The rear end of a street robot's white lower body needs a skin. Twenty are made a year, and money for tools is short.

Heights are from the floor, other distances from the middle plane and from the joint with the side panels:
- it meets the side panels' skin about 290 mm out, and a sill above at 572 mm, which ends 178 mm behind the joint;
- four aluminium lugs, glued inside its top edge, are screwed to the sill: one on each side, 40 mm behind the joint, and two on the back, 120 mm to each side;
- its lower edge is free, at about 165 mm;
- the tyres are 390 mm across and 136 wide, centred 305 mm out and 40 mm behind the joint, and rise 30 mm;
- the axle and its springs fill the space between the wheels to 75 mm behind the joint, and a gearbox with its flanges, 65 mm to each side of the middle, reaches 110 mm behind it;
- on the back go a switch and a socket with M22 stems, 70 mm to each side, 400 mm up;
- two twin sensors sit 110 mm to each side, 500 mm up: 22 mm barrels 28 mm apart, M3 screws on 54 × 26 mm.

It bears only its fittings and a hand at the switch, in rain and sun.

Twenty a year does not pay for an injection mould, so this is a 6 mm ABS sheet, vacuum formed over one plug, then trimmed, routed and painted. The paint also keeps the sun off the ABS.

The plug draws out forward, 185 mm deep. Over that depth the sheet stretches to about twice its area, so it starts at 6 mm to leave the model's 3 mm wall on average; the back stays thicker, and the arch walls come out thinner. The outer sides already narrow toward the back, and the walls of the wheel arches get 10 degrees of draft. The arch roof starts at 470 mm, about 50 mm over the crown of a tyre that has risen 30 mm. The edges where the arches meet the skin are rounded to 10 mm, so the sheet does not thin at a sharp corner.

The axle has to cross the arch walls. Everything within 235 mm of the middle is therefore cut away to 90 mm behind the joint, which leaves a wing on each side to meet the panels. The router also cuts the 22.5 mm holes for switch, socket and sensor barrels, and 3.4 mm holes for the sensors' screws.

The model, in CadQuery:

```python
"""Tail. The floor is z = 0, the back points to +y, and the joint with the side panels lies at y = 345."""

import math
from itertools import accumulate
import cadquery as cq

WALL = 3
TAIL_DRAFT = 10
NOSE_Y, TAIL_Y = -570, 530
PLAN = [(190, NOSE_Y), (216, -562), (254, -524), (294, -452), (332, -315), (346, -130), (341, 60), (311, 270), (268, 420), (222, 498), (150, TAIL_Y)]
HEM_Z = 165
HEM_GAP = 1
SEAM_Z = 572
PANEL_Y = 345  # the joints between nose, flanks and tail
ARCH_Z, ARCH_X, ARCH_EDGE = 470, 235, 10
TAIL_SIDE = [(205, 100), (205, 420), (255, ARCH_Z), (420, ARCH_Z)]
TAIL_RELIEF = (ARCH_X, 435)
RANGER_PITCH = 28
RANGER_SCREWS = (54, 26)
RANGER_SCREW_D = 3.4
RANGER_REAR = (110, 500)
PANEL_HOLE = 22.5
ISOLATOR_AT, SOCKET_AT = (-70, 400), (70, 400)  # on the tail


def side_spline(points, way=1):
    run = [0, *accumulate((b - a).Length for a, b in zip(points, points[1:]))]
    return cq.Edge.makeSpline(points, tangents=[cq.Vector(way, 0, 0), cq.Vector(-way, 0, 0)], parameters=run, scale=False)


def plan(inset):
    """The outline of the lower body seen from above."""
    curve = side_spline([cq.Vector(x, y, 0) for x, y in PLAN])
    spots = [k / 200 for k in (0, 1, 2, 3, 4, 6, 8, 11, 15, 20, *range(30, 161, 10), 168, 174, 180, 185, 190, 194, 197, 200)]
    points = [curve.positionAt(s) + cq.Vector(0, 0, 1).cross(curve.tangentAt(s)) * inset for s in spots]
    mirrored = [cq.Vector(-p.x, p.y, 0) for p in points[::-1]]
    left = side_spline(points)
    right = side_spline(mirrored, -1)
    return cq.Wire.assembleEdges([
        left,
        cq.Edge.makeLine(points[-1], mirrored[0]),
        right,
        cq.Edge.makeLine(mirrored[-1], points[0]),
    ])


def slab(x0, x1, y0, y1, z0, z1):
    return cq.Workplane("XY").box(x1 - x0, y1 - y0, z1 - z0, centered=False).translate((x0, y0, z0))


def end_arch(y, inset):
    """The outline of the left wheel's room at y, which widens towards the back."""
    (x0, z0), (x1, z1), (x2, z2), (x3, _) = TAIL_SIDE
    # distances from the 45 degree corners to the ends of their R80 and R40 arcs
    low, high = (r * math.tan(math.radians(22.5)) for r in (80, 40))
    s = math.sqrt(0.5)
    widen = inset + (y - PANEL_Y) * math.tan(math.radians(TAIL_DRAFT))
    return (
        cq.Workplane("XZ", origin=(0, y, 0))
        .moveTo(x3, z0)
        .lineTo(x3, z2)
        .lineTo(x2 + high, z2)
        .tangentArcPoint((x2 - high * s, z2 - high * s), relative=False)
        .lineTo(x1 + low * s, z1 + low * s)
        .tangentArcPoint((x1, z1 - low), relative=False)
        .lineTo(x0, z0)
        .close()
        .offset2D(widen, "intersection")
        .val()
    )


def end_form(inset):
    """The tail as a solid, running on past its trimmed edges."""
    root, tip = PANEL_Y - 20, 600
    skin = plan(inset)
    body = cq.Solid.extrudeLinear(skin, [], cq.Vector(0, 0, SEAM_Z - HEM_Z + 40))
    wheel_room = cq.Solid.makeLoft([end_arch(y, inset) for y in (root - 10, tip)], True)

    def arch_edge(edge):
        """The sharp edges between the skin and the wheel arches, which lie clear of the form's cut ends."""
        p = edge.positionAt(0.5)
        return (
            HEM_Z - 19 < p.z < ARCH_Z + 30
            and p.y > root + 1
            and abs(p.x) > PLAN[-1][0] + 1
            and skin.distance(cq.Vertex.makeVertex(p.x, p.y, 0)) < 0.05
        )

    return (
        cq.Workplane(obj=body)
        .translate((0, 0, HEM_Z - 20))
        .intersect(slab(-400, 400, root, tip, 0, 700))
        .cut(cq.Workplane(obj=wheel_room))
        .cut(cq.Workplane(obj=wheel_room.mirror("YZ")))
        .edges()
        .filter(arch_edge)
        .fillet(ARCH_EDGE - inset)
    )


def tail_holes(places, diameter):
    return cq.Workplane("XZ", origin=(0, TAIL_Y, 0)).pushPoints(places).circle(diameter / 2).extrude(15, both=True)


ranger_x, ranger_z = RANGER_REAR
panel_holes = [ISOLATOR_AT, SOCKET_AT] + [
    (side * ranger_x + i * RANGER_PITCH / 2, ranger_z) for side in (-1, 1) for i in (-1, 1)
]
screw_holes = [
    (side * ranger_x + i * RANGER_SCREWS[0] / 2, ranger_z + j * RANGER_SCREWS[1] / 2)
    for side in (-1, 1)
    for i in (-1, 1)
    for j in (-1, 1)
]

tail = (
    end_form(0)
    .cut(end_form(WALL))
    .intersect(slab(-400, 400, PANEL_Y + 0.25, 600, HEM_Z + HEM_GAP, SEAM_Z))
    .cut(slab(-TAIL_RELIEF[0], TAIL_RELIEF[0], PANEL_Y - 10, TAIL_RELIEF[1], 100, 600))
    .cut(tail_holes(panel_holes, PANEL_HOLE))
    .cut(tail_holes(screw_holes, RANGER_SCREW_D))
)

result = tail
```
